Short shafts turn the drive through a right angle inside a robot's wrist. One design has to serve in four places, so 6,000 are needed a year.

Measured along the shaft from the point where the two axes cross:
- It meshes 1:1 at 90° with a straight mitre gear of module 5, 12 teeth and 20° pressure angle.
- Two 6005 bearings (25 × 47 × 12) sit at 70 to 82 and 119 to 131 mm.
- Between them a rotary shaft seal 25 × 42 × 7 runs on the shaft at 111 to 118 mm, and keeps the gear's oil from the pulley.
- A pulley or gear 26 mm wide, with a 20 mm keyed bore for a 6 × 6 × 18 key, sits from 131 mm.
- A cover's roof lies at 162 mm.
- The toothed end enters through a 68 mm bore.
- In one place a shaft on the mating gear's axis crosses in front of the teeth, with parts up to 35 mm across.
- Peak torque 31 N m, top speed 3,700 rpm, in oil at the gear.
- The shop can't grind or lap gear flanks.

The teeth need a hard skin and the shaft a tough core, so gear and shaft are one piece of 16MnCr5. That also saves a joint behind the gear. The blank is turned, the teeth are milled, teeth and journal are case-hardened, and the 25 mm journal is ground for both bearings and, without twist, for the seal, whose lip runs at 4.8 m/s.

The tooth tips are 67 mm across, so the finished shaft passes the 68 mm bore. The gear's front lies at 19.6 mm, 2.1 mm clear of the parts that cross there. Behind the gear a 32 mm neck ends at 70 mm as the first bearing's shoulder.

The 20 mm end carries the pulley on its key. At 31 N m the key's flank force is 3.1 kN, which puts 103 MPa on the 12 × 2.5 mm that stands in the hub. A circlip groove at 157 mm holds the pulley, and the shaft stops at 160, 2 mm under the roof.

Flanks left as milled will be loud at full speed; that remains a risk.

The part in CadQuery (millimetres):

```python
"""Mitre shaft."""

import math
import cadquery as cq

LEAD_IN = 0.5
PRESS = 0.03
PULLEY_WIDTH = 26
JOURNAL = 25  # 6005 ball bearing
KEY = 6
KEY_LENGTH = 18
KEY_SEAT = 3.5
KEY_SLOT = KEY - PRESS  # P9
MITRE_MODULE = 5
MITRE_TEETH = 12
MITRE_FACE = 11
MITRE_BACKLASH = 0.1
MITRE_BACK = 35
MITRE_ROOT_R = 2
SHAFT = 32
CARTRIDGE_FROM = 70
CARTRIDGE_TO = 131
STUB_SHAFT = 20
SHAFT_END = 160


def polar(r, angle):
    return r * math.cos(math.radians(angle)), r * math.sin(math.radians(angle))


MITRE_CONE = MITRE_MODULE * MITRE_TEETH / math.sqrt(2)
MITRE_TOE = 1 - MITRE_FACE / MITRE_CONE


def mitre_flank():
    """Half a tooth gap on the back cone, as (height, half width): root, base circle, middle and tip of a 20 degree involute."""
    pressure, teeth = math.radians(20), MITRE_TEETH * math.sqrt(2)
    base = MITRE_CONE * math.cos(pressure)
    points = []
    for r in (base, MITRE_CONE + 0.2 * MITRE_MODULE, MITRE_CONE + 1.15 * MITRE_MODULE):
        roll = math.acos(base / r)
        half = math.pi / 2 / teeth - math.tan(pressure) + pressure + math.tan(roll) - roll
        points.append((r * math.cos(half) - MITRE_CONE, r * math.sin(half) + MITRE_BACKLASH / 2))
    return [(-1.2 * MITRE_MODULE, points[0][1]), *points]


TIP_R = (MITRE_CONE + MITRE_MODULE) / math.sqrt(2)
TIP_Z = (MITRE_CONE - MITRE_MODULE) / math.sqrt(2)
MITRE_FRONT = TIP_Z * MITRE_TOE
PULLEY_KEY = CARTRIDGE_TO + PULLEY_WIDTH / 2
CLIP_GROOVE = (19, CARTRIDGE_TO + PULLEY_WIDTH, 1.3)  # DIN 471, 20 x 1.2
MITRE_SHAFT = [
    (0, MITRE_FRONT),
    (TIP_R * MITRE_TOE, MITRE_FRONT),
    (TIP_R, TIP_Z),
    (TIP_R + TIP_Z - MITRE_BACK, MITRE_BACK),
    (SHAFT / 2, MITRE_BACK),
    (SHAFT / 2, CARTRIDGE_FROM - LEAD_IN),
    (SHAFT / 2 - LEAD_IN, CARTRIDGE_FROM),
    (JOURNAL / 2, CARTRIDGE_FROM),
    (JOURNAL / 2, CARTRIDGE_TO - LEAD_IN),
    (JOURNAL / 2 - LEAD_IN, CARTRIDGE_TO),
    (STUB_SHAFT / 2, CARTRIDGE_TO),
    (STUB_SHAFT / 2, SHAFT_END - LEAD_IN),
    (STUB_SHAFT / 2 - LEAD_IN, SHAFT_END),
    (0, SHAFT_END),
]


def gap(share):
    """A tooth gap's outline across the pitch cone, drawn in toward the apex by share."""
    r = MITRE_ROOT_R / share
    (root, wide), *flank = ((h, max(w, r + 0.1)) for h, w in mitre_flank())
    corner = [(root + r + v, wide - r + u) for u, v in (polar(r, angle) for angle in (-90, -50, -12))]
    left, right = ([(h * share, side * w * share) for h, w in corner + flank] for side in (1, -1))
    return (
        cq.Workplane(cq.Plane(origin=(0, 0, 0), xDir=(1, 0, -1), normal=(1, 0, 1)))
        .workplane(offset=MITRE_CONE * share)
        .moveTo(*right[0])
        .lineTo(*left[0])
        .threePointArc(left[1], left[2])
        .lineTo(*left[3])
        .threePointArc(left[4], left[5])
        .lineTo(*right[5])
        .threePointArc(right[4], right[3])
        .lineTo(*right[2])
        .threePointArc(right[1], right[0])
        .close()
        .val()
    )


shaft = cq.Workplane("XZ").polyline(MITRE_SHAFT).close().revolve(360, (0, 0, 0), (0, 1, 0))

# Straight teeth, with a gap on the first axis
one = cq.Solid.makeLoft([gap(0.56), gap(0.64), gap(1.03)], True)
gaps = [one.rotate((0, 0, 0), (0, 0, 1), 360 * k / MITRE_TEETH) for k in range(MITRE_TEETH)]
shaft = shaft.newObject([shaft.val().cut(*gaps)])

# Pulley end
groove_d, groove_start, groove_width = CLIP_GROOVE
clip_groove = (
    cq.Workplane("XY", origin=(0, 0, groove_start))
    .circle(groove_d / 2 + 3)
    .circle(groove_d / 2)
    .extrude(groove_width)
)
key_seat = (
    cq.Workplane(cq.Plane(origin=(STUB_SHAFT / 2 - KEY_SEAT, 0, PULLEY_KEY), xDir=(0, 0, 1), normal=(1, 0, 0)))
    .slot2D(KEY_LENGTH, KEY_SLOT)
    .extrude(STUB_SHAFT / 2)
)

result = shaft.cut(clip_groove).cut(key_seat)
```
